- A set-back panel in the side of an outdoor vehicle. It holds two electrical fittings where passing branches and gateposts can't strike them.
- It sits behind a window 300 mm wide and 104 high in a 1.9 mm painted steel skin, to which it can be welded from behind.
- Space behind the skin: 138 mm high and 86 deep; from 30 mm above the window's middle downward it is open inward, and the leads leave there. Its floor reaches 48 mm inward from the skin.
- The fittings go in standard 22.5 mm panel holes. The largest has a head 42 mm across that stands 30 mm in front of its panel; every barrel reaches 30 mm behind the panel's front face. A gloved hand must get at each.
- Loads: a hand's push, and the pull of a charging plug.
- Rain and mud get in, and must be able to run out. The fittings are sealed in themselves.
- 80 a year.

Depth comes first. The tallest fitting needs 30 mm in front of the panel and every barrel needs 30 behind it, within 86 mm. I set the panel 48 mm back: the fitting then ends 18 mm behind the skin's inner face, and the barrels end within the 86 mm, with their leads running on inward.

The shape is a plain channel, laser-cut from 1.9 mm S235 and folded twice. It matches the skin's thickness, so the two weld easily. Inside it is 308 mm wide, 4 mm past the window at each side, which hides the welds along the two walls' front edges.

It is 128 mm high and has no top or bottom. That saves two folds and their corner seams, and lets water run out inward, through the 5 mm between the panel's lower edge and the floor of the space. Mud is another matter: clods and leaves will dam so low a gap, so as drawn the part misses that need. The panel's lower edge must be cut back by 12 mm between the bends, level with the window's lower edge; the gap is then 17 mm high. The two 22.5 mm holes are 140 mm apart, so a 42 mm head leaves plenty of room for a glove.

The part in build123d (millimetres):

```python
"""Recess. The origin is in the middle of the window, on the skin's inner face; z points out through the window, x lies along the skin and y is upright."""

import math
from collections import namedtuple
from build123d import *

X = Vector(1, 0, 0)
Z = Vector(0, 0, 1)
T_SKIN = 1.9
POD_WINDOW = (300, 104)
RECESS_DEEP = 48
PANEL_HOLE = 22.5  # IEC 60947-5-1
PANEL_HOLES = (-70, 70)  # one for each fitting, measured along the panel from the window's middle
Sheet = namedtuple("Sheet", "facets out t r", defaults=(T_SKIN, 2))
Fold = namedtuple("Fold", "parent child start end along angle")


def sides(corners):
    return list(zip(corners, corners[1:] + corners[:1]))


def normal_of(corners):
    return sum((a.cross(b) for a, b in sides(corners)), Vector()).normalized()


def flats_and_folds(sheet):
    """A folded sheet is given by the facets of one face; the metal lies on the side 'out' of the first. A facet is bent from the
    first earlier one that shares an edge with it, other shared edges are seams. Gives what stays flat of each facet, and the folds."""
    rings = [[Vector(p) for p in facet] for facet in sheet.facets]
    if normal_of(rings[0]).dot(sheet.out) < 0:
        rings[0].reverse()
    back, links = [[0] * len(ring) for ring in rings], []
    for child, ring in enumerate(rings):
        shared = [(k, i, a, b) for k in range(child) for i, (a, b) in enumerate(sides(rings[k])) if a in ring and b in ring]
        for n, (parent, i, a, b) in enumerate(shared):
            if (a, b) in sides(ring):
                ring.reverse()
            j, along = ring.index(b), (b - a).normalized()
            up, turned = normal_of(rings[parent]), normal_of(ring)
            angle = math.copysign(up.get_angle(turned), along.cross(turned).dot(up))
            back[parent][i] = back[child][j] = 0.2 if n else (sheet.r + sheet.t * (angle > 0)) * math.tan(math.radians(abs(angle)) / 2)
            if not n:
                links.append((parent, i, child, j, along, angle))
    flats = []
    for ring, steps in zip(rings, back):
        inward = [normal_of(ring).cross(b - a).normalized() for a, b in sides(ring)]
        flats.append([])
        for k, corner in enumerate(ring):
            u, v, c = inward[k - 1], inward[k], inward[k - 1].dot(inward[k])
            flats[-1].append(corner + (u * (steps[k - 1] - c * steps[k]) + v * (steps[k] - c * steps[k - 1])) / (1 - c * c))
    return flats, [Fold(p, c, sides(flats[p])[i], sides(flats[c])[j][::-1], along, angle) for p, i, c, j, along, angle in links]


def fold_up(sheet):
    """Adds the folded sheet: its flats, and a round bend between each two."""
    flats, folds = flats_and_folds(sheet)
    solids = [Solid.extrude(Face(Wire.make_polygon(flat)), normal_of(flat) * sheet.t) for flat in flats]
    for fold in folds:
        up = normal_of(flats[fold.parent])
        axis = Axis(fold.start[0] + up * (sheet.r + sheet.t if fold.angle > 0 else -sheet.r), fold.along * -math.copysign(1, fold.angle))
        slips = [fold.along * (q - p).dot(fold.along) for p, q in zip(fold.start, fold.end)]
        sections = []
        for k in range(7):
            a, b = (p + slip * (k / 6) for p, slip in zip(fold.start, slips))
            sections.append(Wire.make_polygon([a, b, b + up * sheet.t, a + up * sheet.t]).rotate(axis, abs(fold.angle) * k / 6))
        square = max(slip.length for slip in slips) < 1e-6
        solids.append(Solid.revolve(Face(sections[0]), abs(fold.angle), axis) if square else Solid.make_loft(sections))
    add(solids[0].fuse(*solids[1:], tol=1e-4) if folds else solids[0])


def rods(d, starts, along, length, mode=Mode.ADD):
    with Locations(*[Plane(Vector(p), z_dir=along).location for p in starts]):
        Cylinder(d / 2, length, align=(Align.CENTER, Align.CENTER, Align.MIN), mode=mode)


def bores(d, starts, along, depth):
    rods(d, starts, along, depth, Mode.SUBTRACT)


def holes(d, spots, along=Z, reach=12):
    """Holes through a sheet at those spots."""
    bores(d, [Vector(p) - along * reach for p in spots], along, 2 * reach)


def channel(line, y0, y1):
    """Facets of a section of (x, z) that runs along y."""
    return [[(a[0], y0, a[1]), (b[0], y0, b[1]), (b[0], y1, b[1]), (a[0], y1, a[1])] for a, b in zip(line, line[1:])]


RECESS_HALF = POD_WINDOW[0] / 2 + 4
RECESS = Sheet(channel([(-RECESS_HALF, 0), (-RECESS_HALF, -RECESS_DEEP), (RECESS_HALF, -RECESS_DEEP), (RECESS_HALF, 0)], -64, 64), -X)

with BuildPart() as tray:
    fold_up(RECESS)
    holes(PANEL_HOLE, [(x, 0, -RECESS_DEEP) for x in PANEL_HOLES])

result = tray.part
```
